- Rotating top of a drone motor. Joins the magnet ring to the shaft and the propeller, and must pull cooling air up through the windings. 1,600 a year.
- Datum: the motor's mounting face, on the rotor axis.
- Magnet ring: steel, 88 mm bore, 92 mm outside, top at 33 mm; bonded on.
- Shaft: 11.99 mm, its head resting at 42 mm.
- Propeller hub: sits on top at 42 mm, with two M4 screws 12 mm either side of the axis.
- Below: windings reach 30.5 mm up, out to radius 38.5. A spring on the upper bearing presses at 30 mm with 60 N.
- Up to 147 N thrust, 6.4 N m and 5,330 rpm.
- Spray falls on it from above and must not collect inside.

Spray from above asks for a closed top, and cooling asks for a fan, so the bell is both. It is turned from 6061 and its air passages are milled.

The top is 2.5 mm thick. Under it eight radial vanes, 3 mm thick and 8 mm high, run from the centre to the rim. Air comes up from the windings and leaves through eight windows, 5 mm high, in the side just under the top. The vanes end at 31.5 mm, 1 mm over the windings.

The 34 mm centre is 12 mm deep, down to the spring. It gives the propeller's M4 screws their thread, so torque goes from magnets to propeller without passing through the shaft. The shaft is pressed into an 11.95 mm bore.

A 3 mm high seat of 87.97 mm takes the magnet ring, with a small lip over its top to set the height.

The part in build123d (millimetres):

```python
"""Motor bell."""

from math import cos, radians, sin
from build123d import *

EDGE = 0.5  # lead-in chamfers
MOTOR_D, MOTOR_TOP, MOTOR_CAP_D = 92, 42, 84
FLUX_BORE = 88
FLUX_TOP = 33
BELL_SEAT, BELL_WEB, BELL_HUB_D = 3, 2.5, 34
VANES, VANE_T, VANE_Z, VANE_R = 8, 3, 31.5, 3.2  # the bell is a radial fan: it draws air through pod, base and windings
WINDOW_H, WINDOW_ARC, WINDOW_D, WINDOW_AT = 5, 18, 16, 45.5  # and throws it out under its closed top
BEARING_BORE = 12
JOURNAL_D = BEARING_BORE - 0.01  # g5, so that the inner rings follow the spring
HUB_SCREW = 12


def polar(r, angle):
    return r * cos(radians(angle)), r * sin(radians(angle))


def half_section(points, axis="Z"):
    """The face to revolve, from (radius, place along the axis) points."""
    return Face(Wire.make_polygon([(r, 0, a) if axis == "Z" else (a, r, 0) for r, a in points]))


BELL_SEAT_D, BELL_BORE = FLUX_BORE - 0.03, JOURNAL_D - 0.04  # the ring is bonded, the ground shaft pressed into a reamed bore
BELL_TOP = [(MOTOR_CAP_D / 2 - 2, MOTOR_TOP), (MOTOR_CAP_D / 2, MOTOR_TOP - 1), (MOTOR_CAP_D / 2, FLUX_TOP + 1), (FLUX_BORE / 2 + 0.8, FLUX_TOP + 1)]
BELL_RIM = [(BELL_SEAT_D / 2 - 0.3, FLUX_TOP - BELL_SEAT), (BELL_SEAT_D / 2, FLUX_TOP - BELL_SEAT + EDGE), (BELL_SEAT_D / 2, FLUX_TOP), (FLUX_BORE / 2 + 0.8, FLUX_TOP)]
BELL_UNDER, BELL_CEILING = FLUX_TOP - BELL_SEAT, MOTOR_TOP - BELL_WEB
BELL_ROOM_D = MOTOR_CAP_D - 5


def fan_passage():
    """The room between two vanes, about +x."""
    with BuildSketch() as passage:
        with Locations((VANE_T / 2 / sin(radians(180 / VANES)), 0)):
            Polygon((0, 0), polar(MOTOR_D, -180 / VANES), polar(MOTOR_D, 180 / VANES), align=None)
        Circle(BELL_ROOM_D / 2 - EDGE, mode=Mode.INTERSECT)
        Circle(BELL_HUB_D / 2 + EDGE, mode=Mode.SUBTRACT)
        fillet(passage.vertices().filter_by(lambda v: abs(v.Y) > 1), VANE_R)
    return passage.sketch


passage = fan_passage()
with BuildPart() as bell:
    revolve(half_section([(BELL_BORE / 2, MOTOR_TOP - EDGE), (BELL_BORE / 2 + EDGE, MOTOR_TOP)] + BELL_TOP + BELL_RIM[::-1] + [(BELL_BORE / 2, BELL_UNDER)]), Axis.Z)
    with BuildSketch(Plane.XY.offset(VANE_Z)):  # room for the windings
        Circle(BELL_ROOM_D / 2)
        Circle(BELL_HUB_D / 2, mode=Mode.SUBTRACT)
    extrude(amount=-MOTOR_TOP, mode=Mode.SUBTRACT)
    with BuildSketch(Plane.XY.offset(BELL_CEILING)), PolarLocations(0, VANES):
        add(passage)
    extrude(amount=VANE_Z - BELL_CEILING, mode=Mode.SUBTRACT)
    with BuildSketch(Plane.XY.offset(BELL_CEILING)), PolarLocations(0, VANES):
        SlotArc(Edge.make_circle(WINDOW_AT, start_angle=90 - WINDOW_ARC / 2, end_angle=90 + WINDOW_ARC / 2), WINDOW_D)
    extrude(amount=-WINDOW_H, mode=Mode.SUBTRACT)
    with GridLocations(0, 2 * HUB_SCREW, 1, 2):
        Hole(2)

result = bell.part
```
